- Covers the running face of a watch cushion, round which a bracelet of 160 to 180 is closed.
- It goes round a soft foam body with a round-ended section, 76 long and 24 high, and 35 wide. The underside has a cross slit, 2.2 wide and 4 deep.
- At both ends of the width the foam has a raised middle, 64 x 12, which must stay free.
- Two cloth end panels are sewn to its edges. The finished section may be 78 x 26.
- The foam and a stiff blade, 44 wide, 3 thick and 51 long over its end lugs, go in after the panels are sewn on.
- It must give with the foam, and not scratch polished cases or bracelets.
- Ten to a box, so 50,000 a year.

Cloth stretches and gives with the foam, where a moulded skin would stiffen it. The sleeve is one strip, 1 mm thick, so the cushion comes out at 78 x 26 mm.

It is sewn to the end panels inside out and then turned, which puts every raw edge inside. The side edges turn in by 6 mm. That is enough to hold a seam, and leaves a 66 x 14 mm opening round the foam's raised middle.

The strip's two ends meet underneath, away from the watch. Their allowances turn up into the foam's slit, side by side with 0.2 mm between them, so the seam makes no ridge under a bracelet. This cross seam is left open until last. Alone it opens only 37 mm, 7 mm less than the blade's width, so the seam to one end panel is also left open for 15 mm on either side of it. That makes a mouth 2 x 37 + 4 x 15 = 134 mm round. The blade needs 2 x (44 + 3) = 94 mm, and the rest is for the squeezed foam. Foam and blade are stuffed through it, and then both seams are closed by hand.

The model, in CadQuery:

```python
"""Cushion sleeve. Its edges and both ends are turned in, as seam allowances; the ends are sewn together underneath."""

import cadquery as cq

CLOTH = 1
SEAM = 0.2
CUSHION_LENGTH = 78
CUSHION_WIDTH = 42
CUSHION_HEIGHT = 26
ALLOWANCE, HEM = 6, 2.5  # of the seams at the end panels, the cross seam's being 1 less; an end panel's fold
FOAM_WIDTH = CUSHION_WIDTH - 2 * (HEM + CLOTH)


def cushion_outline(inset):
    return cq.Workplane("XY").slot2D(CUSHION_LENGTH - 2 * inset, CUSHION_HEIGHT - 2 * inset)


def sleeve_pad():
    """What the sleeve goes round; the slit takes the allowances of its cross seam."""
    slit = (
        cq.Workplane("XY")
        .center(0, -CUSHION_HEIGHT / 2)
        .slot2D(2 * (ALLOWANCE - CLOTH), 2 * CLOTH + SEAM, 90)
        .extrude(FOAM_WIDTH / 2, both=True)
    )
    return cushion_outline(CLOTH).extrude(FOAM_WIDTH / 2, both=True).cut(slit)


result = (
    sleeve_pad()
    .solids()
    .shell(CLOTH)
    .cut(cushion_outline(ALLOWANCE).extrude(CUSHION_WIDTH, both=True))
)
```
